A camera cradle pitches between the two ends of this part, which itself rolls on a motor behind. In millimetres from where the axes cross (x right, u back along the roll axis, w up), the roll rotor, a Ø17 ring, seats at u 19.7 facing back, its Ø13.6 × 0.9 shaft flange sunk below with M1.4 screws at x ±1.9, w ±4.6; a fixed face at u 24.1 has a stop groove of outer radius 9.55, 1.1 deep, that reaches 71° to each side of the top, for ±60° of roll. The cradle's Ø20 pods span x −12.9 to 15.9 and its nose sweeps radius 15.2. On the left sits the pitch motor's Ø17.6 plate, x −16.3 to −17.5, with bracket screws M1.4 at u 10.6, w ±2.55; on the right an idler shaft with a Ø6.2 pilot, seat x 17.5, M1.4 screws at w ±4.3, and an M2 stop screw at u −3.6, w 6.2. Cables of Ø1.2 and 0.7 go right and Ø1 left, hidden; a cap 1.1 thick lies on the hub's front with M1.4 screws at w ±5.6, and a clip-on cap closes each outer end of this part at x ±19.3, hooked in at the front and held by spring fingers at u 14.2; the camera takes 20 N knocks; 1,500 a year.

Two pods must line up with each other and square to a hub, at low weight. One milled piece of 7075-T6, anodised, does that without joints.

The hub's front face is at u 16.6; with its cap on, at u 15.5, it is still 0.3 mm outside the nose's sweep. From it two bars, 3.4 mm thick, slant forward at 35° to side arms 3.8 mm thick and 11.8 mm high. The pods are unequal because the cradle is: the left one starts at x −13.1 and is deep enough for the motor, the right one starts at 16.1. Each leaves 0.2 mm to the cradle.

The cables run in ducts 1.5 mm wide, milled from below to 1.3 mm above the middle, so the two right-hand cables lie one over the other. A wider rebate at the mouth takes a flat closing strip. A slot across the hub's front links the ducts to the hollow roll shaft.

A tooth on the rotor cup's rim runs in the fixed groove as the roll stop.

The part in CadQuery (millimetres):

```python
"""Fork."""

import math
import cadquery as cq

ROLL_AT = 19.7
PITCH_AT = 10.8
THREAD = 1.4
GLUE_PLAY = 0.04  # on the diameter of a bonded seat
MOULD_PLAY, LASER_PLAY = 0.1, 0.15  # on each side of a moulded or laser-cut piece
ROTOR_D = 17
CARRIER_D = 17.6
PLATE_LOW = 5.5
PLATE_TOP = 6.7
SHAFT_FLANGE_D = 13.6
SHAFT_FLANGE_T = 0.9
SHAFT_SCREW = (1.9, 4.6)
CUP_SKIN = 0.6  # between a cup's floor and the cable slot under it
MOUNT_R = 6.5
TOOTH_R, TOOTH_ARC, TOOTH_TOP, TOOTH_CORNER = 9.4, 8, 5.3, 0.35  # stop tooth on a cup's rim, with square ends
HOUSING_R, HOUSING_END_R = 10, 9.75
CAP_R = 9
TAIL_ROOM_W, TAIL_ROOM, WIRE_WAY_W = 9.4, 14.2, 3  # under a cap
CAP_SCREW_R = 5.6
CLIP_W = 3
HOOK_LEDGE = 0.3
FINGER_LEDGE = 0.55
CLIP_GROOVE_DEPTH, CLIP_GROOVE_H, CLIP_CUTTER_R, CLIP_GROOVE_ARC = 0.45, 1, 3, 11
PRY_W, PRY_DEPTH, PRY_AT = 3, 0.6, 11  # a notch under the tail's edge, for a nail
HUB_FRONT_U = 16.6
HUB_BACK_U = 23.9
FORK_EDGE = 0.6
FORK_X, FORK_IN_X, FORK_H, FORK_CORNER_U, FORK_BACK_U, FORK_SWEEP, FORK_T = 19.3, 15.5, 11.8, 15.3, 21.2, 35, 3.4
LEFT_SEAM_X, RIGHT_SEAM_X, SEAM_GAP, POD_END_R, POD_BLEND = 13, 16, 0.2, 9.55, 4
HUB_SLOT = (21.2, 6.2)
DUCT_W, DUCT_TOP, DUCT_U, DUCT_START_X, DUCT_END = 1.5, 1.3, 18.4, 9.8, (17.2, 13.6)
COVER_W, COVER_T = 2.2, 0.5
ROTOR_PASS_D, WIRE_WAY_X = 17.3, 16.5
BRACKET_EAR = (2.55, 10.6)
IDLER_SEAT_D = 6.2
IDLER_SCREW_R = 4.3
STOP_R, STOP_ANGLE = 7.2, 210
STOP_THREAD = 2
POD_CONE_X = 11
HUB_FACE_R = HOUSING_END_R - FORK_EDGE


def polar(radius, angle):
    return radius * math.cos(math.radians(angle)), radius * math.sin(math.radians(angle))


def tan(angle):
    return math.tan(math.radians(angle))


def corners(x, y):
    return [(sx * x, sy * y) for sx in (-1, 1) for sy in (-1, 1)]


def both_sides(*spots):
    return [(side * x, y) for x, y in spots for side in (-1, 1)]


HUB_CAP_SPOTS = [(0, CAP_SCREW_R), (0, -CAP_SCREW_R)]
SHAFT_SPOTS = corners(*SHAFT_SCREW)
STOP_SPOT, IDLER_SPOTS = polar(STOP_R, STOP_ANGLE), both_sides((IDLER_SCREW_R, 0))
FORK_HUB = cq.Plane(origin=(0, ROLL_AT, 0), xDir=(-1, 0, 0), normal=(0, 1, 0))
FORK_LEFT = cq.Plane(origin=(-PITCH_AT, 0, 0), xDir=(0, 0, 1), normal=(-1, 0, 0))
FORK_RIGHT = cq.Plane(origin=(PITCH_AT, 0, 0), xDir=(0, 0, -1), normal=(1, 0, 0))


def at(frame, height):
    """A workplane at a height of the frame."""
    return cq.Workplane(frame).workplane(offset=height)


def turn(points, frame):
    """Revolves a half section of (radius, height) about the frame's z."""
    section = cq.Plane(origin=frame.origin, xDir=frame.xDir, normal=frame.yDir * -1)
    return cq.Workplane(section).polyline(points).close().revolve(360, (0, 0, 0), (0, 1, 0))


def discs(diameter, low, high, frame, spots=((0, 0),)):
    return at(frame, low).pushPoints(list(spots)).circle(diameter / 2).extrude(high - low)


def seat(diameter, floor, mouth, frame, lead_in):
    """A round seat with a lead-in chamfer at its mouth."""
    r = diameter / 2
    return turn([(0, floor), (r, floor), (r, mouth - lead_in), (r + lead_in, mouth), (0, mouth)], frame)


def keyhole(radius, width, length, blend, end_r=0):
    """A disc with a tail toward +y."""
    sketch = (
        cq.Sketch()
        .circle(radius)
        .push([(0, length / 2)])
        .rect(width, length)
        .reset()
        .clean()
        .vertices(cq.selectors.BoxSelector((-width, 1, -1), (width, radius, 1)))
        .fillet(blend)
        .reset()
    )
    if end_r:
        sketch = sketch.vertices(">Y").fillet(end_r).reset()
    return sketch


def arc_slot(workplane, radius, half_width, middle, half_angle):
    """Draws a slot with round ends along an arc about the origin."""
    start, end = middle - half_angle, middle + half_angle
    inner, outer = radius - half_width, radius + half_width

    def tip(angle, way):
        (x, y), (dx, dy) = polar(radius, angle), polar(half_width, angle + way * 90)
        return x + dx, y + dy

    return (
        workplane.moveTo(*polar(inner, start))
        .threePointArc(polar(inner, middle), polar(inner, end))
        .threePointArc(tip(end, 1), polar(outer, end))
        .threePointArc(polar(outer, middle), polar(outer, start))
        .threePointArc(tip(start, -1), polar(inner, start))
        .close()
    )


def stop_tooth(low, high, frame):
    """A piece of a ring about +y, with radial ends and round outer corners."""
    inner = (ROTOR_D + GLUE_PLAY) / 2 + 0.2
    start, end = 90 - TOOTH_ARC, 90 + TOOTH_ARC
    return (
        at(frame, low)
        .moveTo(*polar(inner, start))
        .lineTo(*polar(TOOTH_R, start))
        .threePointArc((0, TOOTH_R), polar(TOOTH_R, end))
        .lineTo(*polar(inner, end))
        .threePointArc((0, inner), polar(inner, start))
        .close()
        .extrude(high - low)
        .edges("|Y")
        .edges(">Z")
        .fillet(TOOTH_CORNER)
    )


def clip_grooves(face, frame, side):
    """A disc cutter's grooves for the hook and the fingers of a cap that lies on that face, and a pry notch on one side."""
    r = CLIP_CUTTER_R
    front = arc_slot(
        at(frame, face - HOOK_LEDGE - CLIP_GROOVE_H), CARRIER_D / 2 + CLIP_GROOVE_DEPTH - r, r, 270, CLIP_GROOVE_ARC
    ).extrude(CLIP_GROOVE_H)
    tail = (
        at(frame, face - FINGER_LEDGE - CLIP_GROOVE_H)
        .center(0, TAIL_ROOM + CLIP_GROOVE_DEPTH - r)
        .slot2D(CLIP_W + 2 * MOULD_PLAY + 2 * r, 2 * r)
        .extrude(CLIP_GROOVE_H)
    )
    pry = at(frame, face - PRY_DEPTH).center(side * CAP_R / 2, PRY_AT).rect(CAP_R, PRY_W).extrude(PRY_DEPTH)
    return front, tail, pry


def wire_way(start, low, high, frame):
    return (
        at(frame, low)
        .center(0, (TAIL_ROOM + start) / 2)
        .rect(WIRE_WAY_W, TAIL_ROOM - start)
        .extrude(high - low)
        .edges("|X")
        .fillet(1.1)
    )


def sweep_u(x, depth=0):
    """How far back the fork's slanted bar lies at x, that deep under its outer face."""
    return FORK_CORNER_U + (FORK_X - x) * tan(FORK_SWEEP) - depth / math.cos(math.radians(FORK_SWEEP))


def sweep_x(u, depth=0):
    return FORK_X - (u - sweep_u(FORK_X, depth)) / tan(FORK_SWEEP)


DUCT_PATH = [(DUCT_START_X, DUCT_U), (sweep_x(DUCT_U, FORK_T / 2), DUCT_U), (DUCT_END[0], sweep_u(DUCT_END[0], FORK_T / 2)), DUCT_END]


def duct(width, top, side=1):
    middle = cq.Wire.makePolygon([cq.Vector(side * x, u, 0) for x, u in DUCT_PATH]).fillet(1.3)
    outline = cq.Sketch().face(middle.offset2D(width / 2)[0])
    return cq.Workplane("XY", origin=(0, 0, -HOUSING_R)).placeSketch(outline).extrude(top + HOUSING_R)


def pod_radius(x):
    """Both pods taper on one line from the cradle's cone to the fork's end."""
    return HOUSING_R - (HOUSING_R - POD_END_R) * (x - POD_CONE_X) / (FORK_X - POD_CONE_X)


half = [(sweep_x(HUB_FRONT_U, FORK_T), HUB_FRONT_U), (FORK_IN_X, sweep_u(FORK_IN_X, FORK_T)), (FORK_IN_X, 0),
        (FORK_X, 0), (FORK_X, FORK_CORNER_U), (sweep_x(FORK_BACK_U), FORK_BACK_U)]
front, back, end = HUB_FRONT_U - ROLL_AT, HUB_BACK_U - ROLL_AT, FORK_X - PITCH_AT
left, right = LEFT_SEAM_X + SEAM_GAP / 2, RIGHT_SEAM_X + SEAM_GAP / 2

fork = (
    cq.Workplane("XY", origin=(0, 0, -FORK_H / 2))
    .polyline(half + [(-x, u) for x, u in half[::-1]])
    .close()
    .extrude(FORK_H)
    .faces(">Z")
    .edges(cq.selectors.BoxSelector((-FORK_IN_X - 0.1, 1, 0), (FORK_IN_X + 0.1, HUB_FRONT_U + 0.1, FORK_H)))
    .chamfer(FORK_EDGE)
)
fork = fork.union(
    turn([(0, front), (HUB_FACE_R, front), (HOUSING_END_R, front + FORK_EDGE), (HOUSING_R, back), (0, back)], FORK_HUB)
)
blend = (
    cq.Sketch()
    .circle(HOUSING_END_R - 0.1)
    .rect(2 * sweep_x(FORK_BACK_U), FORK_H)
    .clean()
    .vertices(cq.selectors.BoxSelector((-HOUSING_END_R, -FORK_H, -1), (HOUSING_END_R, FORK_H, 1)))
    .fillet(3)
    .reset()
)
fork = fork.union(
    at(FORK_HUB, front + FORK_EDGE).placeSketch(blend).extrude(FORK_BACK_U - HUB_FRONT_U - FORK_EDGE)
)
pod = keyhole(POD_END_R - 0.1, FORK_H, FORK_CORNER_U - 2, POD_BLEND)
for frame, face in ((FORK_LEFT, left), (FORK_RIGHT, right)):
    fork = fork.union(
        turn([(0, face - PITCH_AT), (pod_radius(face), face - PITCH_AT), (POD_END_R, end), (0, end)], frame)
    )
    fork = fork.union(at(frame, right - PITCH_AT).placeSketch(pod).extrude(end - right + PITCH_AT))
relief = HOUSING_R + 0.8  # the cradle's deep pod turns here
fork = fork.cut(
    cq.Workplane("XY", origin=(0, 0, -HOUSING_R))
    .polyline([(right, -relief), (right, relief), (right - 1, relief + 1), (right - 1, -relief)])
    .close()
    .extrude(2 * HOUSING_R)
)

# roll rotor cup, with the stop tooth on its rim
fork = fork.cut(seat(ROTOR_D + GLUE_PLAY, 0, back, FORK_HUB, 0.2))
fork = fork.cut(seat(SHAFT_FLANGE_D, -SHAFT_FLANGE_T, 0, FORK_HUB, 0.15))
fork = fork.union(stop_tooth(back, TOOTH_TOP, FORK_HUB))
fork = fork.cut(discs(THREAD, front, -SHAFT_FLANGE_T, FORK_HUB, SHAFT_SPOTS + HUB_CAP_SPOTS))

# cable ways: across the hub, then under both bars
fork = fork.cut(at(FORK_HUB, front).slot2D(*HUB_SLOT).extrude(-CUP_SKIN - front))
for side in (-1, 1):
    fork = fork.cut(duct(DUCT_W, DUCT_TOP, side))
    fork = fork.cut(duct(COVER_W + 2 * LASER_PLAY, COVER_T - FORK_H / 2, side))

# pitch motor on the left, idler on the right
cap_room = keyhole(CARRIER_D / 2, TAIL_ROOM_W, TAIL_ROOM, 2, 1.6)
for frame, downward in ((FORK_LEFT, -1), (FORK_RIGHT, 1)):
    fork = fork.cut(at(frame, PLATE_TOP).placeSketch(cap_room).extrude(end - PLATE_TOP))
    fork = fork.cut(wire_way(MOUNT_R, WIRE_WAY_X - PITCH_AT, end, frame))
    for groove in clip_grooves(end, frame, downward):
        fork = fork.cut(groove)
fork = fork.cut(discs(CARRIER_D, PLATE_LOW, PLATE_TOP, FORK_LEFT))
fork = fork.cut(discs(ROTOR_PASS_D, 0, PLATE_LOW, FORK_LEFT))
fork = fork.cut(discs(THREAD, FORK_IN_X - PITCH_AT, PLATE_TOP, FORK_LEFT, both_sides(BRACKET_EAR)))
fork = fork.cut(seat(IDLER_SEAT_D, right - PITCH_AT, PLATE_TOP, FORK_RIGHT, 0.15))
fork = fork.cut(discs(THREAD, right - PITCH_AT, PLATE_TOP, FORK_RIGHT, IDLER_SPOTS))
fork = fork.cut(discs(STOP_THREAD, right - PITCH_AT, PLATE_TOP, FORK_RIGHT, [STOP_SPOT]))

result = fork
```
